- Guides the spindle of a hand-turned lock through a hollow plastic oven door.
- Datum: the inner skin's surface on the spindle's axis, with z toward the oven.
- Inner skin: 3 mm thick, with a 16 mm hole.
- Outer skin: its inside lies at z = −10.5.
- Spindle: aluminium, 10 mm, anodised. A shoulder 21 mm across rests on the bush at z = 7, drawn there by a spring with about 100 N.
- Room on the oven's side: 23 mm radius round the axis.
- Quarter turns, several times a week, without grease, beside an oven at 65 °C.
- The spindle must not wobble, because its cross pin has to find a slot in the oven.
- 400 a year.

The door's skin is only 3 mm thick. A 10 mm spindle with 0.2 mm of play in it could tilt by almost 4°. The bush gives it a bore of 10.2 mm over 17 mm of length, which cuts the tilt to about 0.7°.

I turn it from acetal rod, which runs dry on anodised aluminium. The shank is 16.08 mm, a light press in the 16 mm hole, with a small taper to start it. It ends at z = −10, half a millimetre short of the outer skin, so it can't push the two skins apart.

The flange lies on the inner skin and spreads the spring's 100 N. It is 7 mm high to meet the shoulder, and once the spindle is in, that shoulder also keeps the bush from coming out. The rim has eight milled flats, 37.5 mm across, and slopes in toward the spindle.

The model, in CadQuery:

```python
"""Lock bush."""

import math
import cadquery as cq

OVEN_WALL = 3
RECESS_Y = 22.5
OVEN_DOOR_SEAM = 16

OVEN_COVER_Y = OVEN_DOOR_SEAM - 7
LOCK_SEAT = RECESS_Y - OVEN_COVER_Y

end = OVEN_WALL + 0.5 - LOCK_SEAT
octagon = (
    cq.Workplane("XY", origin=(0, 0, end))
    .polygon(8, 2 * 18.75 / math.cos(math.pi / 8))
    .extrude(7 - end)
    .rotate((0, 0, 0), (0, 0, 1), 22.5)
)
bush = (
    cq.Workplane("XZ")
    .polyline([(5.1, end), (7.6, end), (8.04, end + 0.6), (8.04, 0), (20, 0), (20, 4), (14, 7), (5.1, 7)])
    .close()
    .revolve(360, (0, 0), (0, 1))
    .intersect(octagon)
)

result = bush
```
